Cooling water for a spot-welding electrode goes down inside this part and comes back round it, at 4 l/min and up to 6 bar; 25 are needed a year. Measured up from the electrode's tip, the hollow shank with its 7.5 mm bore starts at 27 mm, the electrode's own 8 mm water bore has its deepest point at 9.6 mm, and a copper holder takes the upper end in a bore drilled to suit, with a shoulder at 216 mm. The joint in the holder must not leak between supply and return, and the electrode is twisted off its taper when worn.

The same water passes the tube's bore and the ring round it, so a wide tube chokes the one and a narrow tube the other. Friction loss goes with speed squared over hydraulic diameter. A 5 mm tube with a 0.5 mm wall gives 5.3 m/s inside and 2.7 m/s outside, a sum of 28/4 + 7.4/2.5 = 10. A 6 mm tube gives 14, because its gap is only 0.75 mm, and a 4 mm tube far more.

It is 192 mm long. It butts against the holder's shoulder and ends 3 mm past the shank, inside the electrode, so a worn electrode slips off without touching it. That leaves 14 mm to the deepest point of the bore, and the cooling of the tip has to be tested.

Copper solders readily into the copper holder, which seals supply from return. The part is a cut length of stock tube.

The model, in CadQuery:

```python
"""Upper water tube; z = 0 is its lower end, 24 mm above the electrode's tip."""

import cadquery as cq

RAM_BOTTOM = 5
UPPER_TIP = -168
ELECTRODE_L = 36
TAPER_IN = 9
WATER_TUBE_D = 5
WATER_TUBE_WALL = 0.5
SHANK_START = ELECTRODE_L - TAPER_IN  # from the electrode's tip to the end of the shank inside it
UPPER_TUBE = (UPPER_TIP + SHANK_START - 3, RAM_BOTTOM + 43)
ends = UPPER_TUBE

result = (
    cq.Workplane("XY")
    .circle(WATER_TUBE_D / 2)
    .circle(WATER_TUBE_D / 2 - WATER_TUBE_WALL)
    .extrude(ends[1] - ends[0])
)
```
